Two neighbouring levers must move as one when a fitter pulls them, yet come apart again for service. Design the piece that couples them. Labels on their sloping fronts must stay readable.

Datum: the levers' pivot axis, levers upright, y to the rear. Each lever is 7.6 mm wide, at 8 mm pitch. The next levers stand 8.2 mm to either side of the pair's middle. Neighbouring pairs wear the same piece, at 16 mm pitch. The front slopes at 36° and ends in a nose whose upper corner is at y = -4.4, z = 46.2. The back face is at y = 10.9, with a heel underneath at z = 45.2. Each crest, about 56 mm high, has a groove 5 mm wide and 1.3 mm thick at y = 7.6, down to z = 52.9, centred 0.4 mm to the left of the lever's middle. The left lever has a notch 1 mm deep in its inner side, at y = 4 to 12, with its floor at z = 54.4.

A finger may pull with 50 N. V-0. 60,000 a year.

The labels settle the material: clear polycarbonate, PC V0, which is also tough enough to snap on and off.

The shell follows the levers' fronts and backs with a wall of about 1.1 mm. It is 15.7 mm wide, so it covers the pair and still passes the next levers and, by 0.3 mm, the next pair's cover. A lip lies over the noses, and a barb catches 0.8 mm under the heels.

Those two edges only keep the cover on. The pull goes through two ribs, 4.6 mm wide and 1.2 mm thick, which reach some 3 mm into the grooves, 25 N each. That way the finger's force does not work on the snap. The ribs' strength should be proved on samples.

A fin 1.1 mm thick hangs between the levers into the notch. The injection mould parts at this fin and draws both ways along the pivot axis, with one slide from below for the space between fin and ribs.

CAD program (build123d, mm):

```python
"""Coupling cover. Hooks over the noses and under the heels of two levers; a rib in each crest takes the finger's force."""

from build123d import *

DRAFT = 0.6
FRONT, REAR = -1, 1  # here left and right, along the pivot axis
SIDES = (FRONT, REAR)
PITCH = 8
HEEL_R = 45.2
LEVER_BACK, FIN_SEAT, FIN_X, FIN_T = 10.9, 54.4, -0.5, 1.1
GROOVE_AT = (-0.4, 7.6, 52.9)
GROOVE_T = 1.3
COVER_W, COVER_T, COVER_HOOK, RIB_W = 15.7, 1.1, 0.8, 4.6


def on(frame, *points):
    """Points of a leaning frame as (y, z) of the side view."""
    return [tuple((frame * Pos(0, *p)).position)[1:] for p in points]


TAG_SEAT = Pos(0, 1.9, 48.7) * Rot(36, 0, 0)


def prism(view, start, end):
    """A side view drawn along x, narrowing with draft from start to end."""
    solids = []
    for face in view.faces():
        with BuildPart() as solid:
            with BuildSketch(Plane.YZ.offset(start)):
                add(face)
            extrude(amount=end - start)
            walls = [f for f in solid.faces() if abs(f.normal_at().X) < 0.5]
            draft(walls, Plane((start, 0, 0), z_dir=(end - start, 0, 0)), DRAFT)
        solids += solid.solids()
    return Part(solids)


inner, outer = LEVER_BACK + 0.05, LEVER_BACK + 0.05 + COVER_T
barb, heel = LEVER_BACK - COVER_HOOK, HEEL_R - 0.05
hook = on(TAG_SEAT, (-6.65, 1.75), (-6.65, 0.6), (-6.65 - COVER_T, 0.6), (-6.65 - COVER_T, 2.75))
with BuildSketch() as view:
    Polygon(*hook, (9, 60), (outer, 59), (outer, 42.6), (inner, 42.6), (barb, heel - 0.6), (barb, heel), (inner, heel),
            (inner, 58.2), (9.2, 58.75), align=None)
    fillet([view.vertices().sort_by_distance(p)[0] for p in (hook[-1], (9, 60), (outer, 59))], 0.8)
with BuildPart() as cover:
    for side in SIDES:
        add(prism(view.sketch, FIN_X, side * COVER_W / 2))
    with BuildSketch(Plane.YZ.offset(FIN_X)):
        Polygon((3.9, FIN_SEAT), (11.5, FIN_SEAT), (11.5, 58.5), (9.1, 59.3), align=None)
    extrude(amount=FIN_T / 2, both=True)
    for side in SIDES:
        with BuildSketch(Plane.YZ.offset(GROOVE_AT[0] + side * PITCH / 2)), Locations(GROOVE_AT[1:]):
            half = GROOVE_T / 2 - 0.05
            Polygon((-half + 0.2, 0.1), (half - 0.2, 0.1), (half, 0.5), (half, 5.6), (-half, 4.4), (-half, 0.5), align=None)
        extrude(amount=RIB_W / 2, both=True)

result = cover.part
```
